Design the front edge member of a router table's welded frame, 2,480 mm wide and 1,480 mm deep. Measure from the middle of the front, at the underside of the 12.7 mm steel deck that is welded on top. Three bearers, 152.4 mm wide and 101.6 mm high, meet its back at 0 and ±760 mm; the outer two sit over the guide rails. Side members of the same height meet it at both corners. Two hose-chain brackets screw to its front with M6 screws at ±947 and ±1,083 mm, 25.1 and 65.1 mm down. Take 1,250 N on each outer corner, a quarter of the full workload. The frame is stress relieved in a furnace after welding, and works in dust. Yearly need: 30.

The ends overhang the outer bearers' centres by 480 mm, so bending there sets the section. A 101.6 mm square tube with a 6.35 mm wall matches the bearers' height. With 1,250 N at each corner it is stressed to 600 N m / 67,300 mm³ = 9 MPa, round corners allowed for. The corners sink 0.37 mm, before the deck helps: 0.06 mm as the overhang bends, and the rest as the tube tilts on the outer bearers. The middle bearer has no rail under it, so it doesn't hold the tube down.

It is sawn from stock S235 hollow section and drilled in a jig. Both ends are mitred at 45°, so the corner joints close the tubes against dust without caps. A 6.6 mm vent in the underside, at mid-length, lets hot air out in the furnace.

The eight M6 threads go straight into the front wall. Its 6.35 mm gives about six turns, enough for brackets that carry only a chain end.

The model, in CadQuery:

```python
"""Table front. The origin is the middle of the tube: 50.8 mm behind its front face and 50.8 mm below the deck's underside."""

import cadquery as cq

T25_GROUND = 25
VENT = 6.6
GUIDE_HEIGHT = 48  # ISO 12090 size 35, flanged block
PAD_H = 15.5
SIDE_H = 127
SIDE_Z = 240
SIDE_TOP = SIDE_Z + SIDE_H
Y_RAIL_Z = SIDE_TOP + PAD_H
TRAY_X = 1015
TABLE_L = 2500
TABLE_RIM = 10
FRAME_L = TABLE_L - 2 * TABLE_RIM
EDGE_W, EDGE_H, EDGE_WALL = 101.6, 101.6, 6.35
RUNNER_Z = Y_RAIL_Z + GUIDE_HEIGHT
FRAME_Z = RUNNER_Z + T25_GROUND
HANGER_SCREWS = [(x, z) for x in (-68, 68) for z in (492, 532)]
BOTH = (-1, 1)


def shifted(points, du, dv):
    return [(u + du, v + dv) for u, v in points]


def edge_tube(length):
    """A mitred side of the table's frame; its outer face looks to -y."""
    bore = (
        cq.Workplane("XY")
        .box(length, EDGE_W - 2 * EDGE_WALL, EDGE_H - 2 * EDGE_WALL)
        .edges("|X")
        .fillet(EDGE_WALL)
    )
    tube = cq.Workplane("XY").box(length, EDGE_W, EDGE_H).edges("|X").fillet(2 * EDGE_WALL).cut(bore)
    for s in BOTH:
        mitre = (
            cq.Workplane("XY")
            .polyline([
                (s * length / 2, -EDGE_W / 2),
                (s * length / 2, EDGE_W / 2),
                (s * (length / 2 - EDGE_W), EDGE_W / 2),
            ])
            .close()
            .extrude(EDGE_H, both=True)
        )
        tube = tube.cut(mitre)
    vent = cq.Workplane("XY", origin=(0, 0, -EDGE_H / 2)).circle(VENT / 2).extrude(EDGE_WALL)
    return tube.cut(vent)


screw_holes = (
    cq.Workplane("XZ", origin=(0, -EDGE_W / 2, 0))
    .pushPoints([hole for s in BOTH for hole in shifted(HANGER_SCREWS, s * TRAY_X, -FRAME_Z - EDGE_H / 2)])
    .circle(6 / 2)
    .extrude(-EDGE_WALL)
)

result = edge_tube(FRAME_L).cut(screw_holes)
```
